The user takes this part off by hand to pull hair from the sweeping roller of a robot vacuum cleaner. In use it closes the roller's tray from below.

- Datum: the tray's lower rim, under the roller's middle; x along the roller, y to the tail, z up, in mm. The floor is at z -6.5.
- Roller: radius 20, 154 long, axis at z 13.5. It must reach the floor.
- Tray: ends at x -86 and 82, inside half-width 21.5, end walls 1.9 thick. Behind it a suction throat, x -26 to 26, is open below as far as y 26 and must be closed.
- Four ledges on the tray, x 44 to 56 on both sides, have their edges at y +24.8 and -24.8 and upper faces at z 13.5.
- The roller's bearing cap slides in at x -86 and must not work its way out.
- A rubber lip, 1.5 thick and 154 long, is bonded behind the roller with its front at y 16.
- A drive case starts at x 82.
- Carpet and threshold edges rub along the underside.
- 100,000 a year.

It must come off without tools again and again, so the latches have to bend gently. I mould the guard in ABS as a plate 2 mm thick with four upright hooks. Each carries its barb 13.3 mm up, is 1.6 mm thick at its root, and gives way by 0.5 mm: 1.5 x 1.6 x 0.5 / 13.3² is a strain of 0.7 %. The barbs have a 45 degree slope, so a firm pull frees them. A window under each barb lets the mould form it without a slide.

The plate's underside is 4.5 mm above the floor, and its outer edges are chamfered by 1 mm so that carpet and thresholds slide past. Its opening is 155.2 x 33.5 mm, and the lip is bonded to the rear edge. Behind that, the plate runs on to y 28.5 and closes the throat.

Hooks alone would let the guard shift. A tapered rib in each corner of the tray locates it. A tongue 7 mm high stands outside the tray's end and keeps the bearing cap in.

The part in build123d (millimetres):

```python
"""Roller guard. Its origin is on its upper face, under the roller's middle."""

from math import radians, tan
from build123d import *

SIDES = (1, -1)  # left, right
DRAFT = 0.6
ROLLER_HALF = 77
BLADE_T = 1.5
TRAY_R = 21.5
TRAY_ENDS = (-86, 82)
TRAY_SKIRT = -13.5
GUARD_HOOK_X = 50
GUARD_HOOK_Y = 25
GUARD_RIB_T, GUARD_RIB_L, GUARD_RIB_H, GUARD_RIB_TAPER = 1.5, 8, 3, 8
THROAT_Y = 28


def lean(height, draft=DRAFT):
    return abs(height) * tan(radians(draft))


def rect(x0, x1, y0, y1, r=0):
    with BuildSketch() as outline:
        with Locations(((x0 + x1) / 2, (y0 + y1) / 2)):
            Rectangle(abs(x1 - x0), abs(y1 - y0))
        if r:
            fillet(outline.vertices(), r)
    return outline.sketch


def polygon(*points):
    face = Face(Wire.make_polygon(points))
    return Sketch([face if face.normal_at().Z > 0 else -face])


class Slab(BasePartObject):
    """An outline on a plane, extruded straight from z0 to z1."""

    def __init__(self, outline, z0, z1, plane=Plane.XY, mode=Mode.ADD):
        solids = [Solid.extrude(face.moved(Pos(0, 0, z0)), (0, 0, z1 - z0)).moved(plane.location) for face in outline.faces()]
        super().__init__(Part(solids), mode=mode)


class Drafted(BasePartObject):
    """An outline extruded from root to tip, narrowing by the draft. It has its true size at the tip, or at the height true."""

    def __init__(self, outline, root, tip, true=None, draft=DRAFT, plane=Plane.XY, mode=Mode.ADD):
        neutral = Plane((0, 0, tip if true is None else true), z_dir=(0, 0, tip - root))
        solids = []
        for face in outline.faces():
            prism = Solid.extrude(face.moved(Pos(0, 0, root)), (0, 0, tip - root))
            walls = [f for f in prism.faces() if abs(f.normal_at().Z) < 0.5]
            solids.append(prism.draft(walls, neutral, draft).moved(plane.location))
        super().__init__(Part(solids), mode=mode)


class SnapHook(BasePartObject):
    """An upright arm on x = 0 whose barb points to -x, and bears on an edge 0.2 away at the height catch.
    A pull lets it go by its slope of 45 degrees."""

    def __init__(self, root, catch, width, barb, mode=Mode.ADD):
        heel, nose = catch - 0.2, catch - 0.2 + barb
        top = nose + 0.8 + 2 * barb
        with BuildPart() as hook:
            Slab(polygon((lean(heel - root), root), (1.7, root), (1.1, top), (0.1, top), (-barb, nose + 0.5), (-barb, nose), (0, heel)), -width, width, Plane.XZ)
            Drafted(rect(-3, 3, -width / 2, width / 2), root, top, true=root, mode=Mode.INTERSECT)
        super().__init__(hook.part, mode=mode)


CUT = Mode.SUBTRACT
LIP_Y = 16

with BuildPart() as guard:
    Slab(rect(TRAY_ENDS[0] - 2, TRAY_ENDS[1] - 0.3, -GUARD_HOOK_Y - 3, THROAT_Y + 0.5, 2), -2, 0)
    chamfer(guard.edges().group_by(Axis.Z)[0], 1)
    Slab(rect(-ROLLER_HALF - 0.6, ROLLER_HALF + 0.6, -LIP_Y, LIP_Y + BLADE_T), -2, 0, mode=CUT)
    Drafted(rect(TRAY_ENDS[0] - 1.9, TRAY_ENDS[0] - 0.4, -9, 9), 0, 7)  # keeps the end cap in
    for x in (TRAY_ENDS[0] + 2, TRAY_ENDS[1] - 4):  # a tapered rib in each corner of the tray locates it
        for s in SIDES:
            Drafted(rect(x, x + GUARD_RIB_T, s * (TRAY_R - GUARD_RIB_L), s * (TRAY_R - 0.1)), 0, GUARD_RIB_H, true=0, draft=GUARD_RIB_TAPER)
    with Locations(*(Location((s * GUARD_HOOK_X, t * GUARD_HOOK_Y, 0), t * 90) for s in SIDES for t in SIDES)):
        Drafted(rect(-1.8, 0.2, -5, 5), -2, 0, mode=CUT)
        SnapHook(0, -TRAY_SKIRT, 8, 0.7)

result = guard.part
```
